- Keeps a toy car's wheel off the chassis and limits how far the axle can slide sideways.
- Measured from the car's centreline: the wooden rail's outer face is at 19 mm, and the wheel hub's end face at 26 mm.
- The axle should keep 0.5 mm of slack on each side.
- It goes over a 3.175 mm steel axle, 3.23 mm across its ridged end.
- The rail's hole may have a countersink 4.1 mm wide on this face; the hub's end is 5.8 mm across.
- A side knock on the wheel pushes it endwise with 25 N. The hub turns against it, dry, at up to about 2,700 rpm with next to no load.
- Three per car, so 30,000 a year.

The gap is 7 mm and 0.5 must stay free, so the spacer is 6.5 mm long. Everything else can come from stock: a 6 x 4 mm HDPE tube, sawn to length and tumbled, needs no mould.

The 4 mm bore drops over the ridged axle end without catching. The 6 mm outside is wider than the 4.1 mm countersink, so the tube bears on wood all round instead of sinking in. In a side knock, 25 N on the tube's 15.7 mm² is 1.6 MPa, which is little for this plastic. HDPE slides well dry on both wood and plastic. It is left loose, free to turn with the axle or stand still.

The model, in build123d:

```python
"""Spacer."""

from build123d import *

DECK_W = 38
END_PLAY = 1
SPACER_D, SPACER_BORE_D = 6, 4  # stock 6 x 4 tube
HUB_X = 26  # inner end of the wheel hubs
THRUST_X = (DECK_W + END_PLAY) / 2
SPACER_L = HUB_X - THRUST_X
ON_FLOOR = (Align.CENTER, Align.CENTER, Align.MIN)

with BuildPart() as spacer:
    Cylinder(SPACER_D / 2, SPACER_L, align=ON_FLOOR)
    Hole(SPACER_BORE_D / 2)

result = spacer.part
```
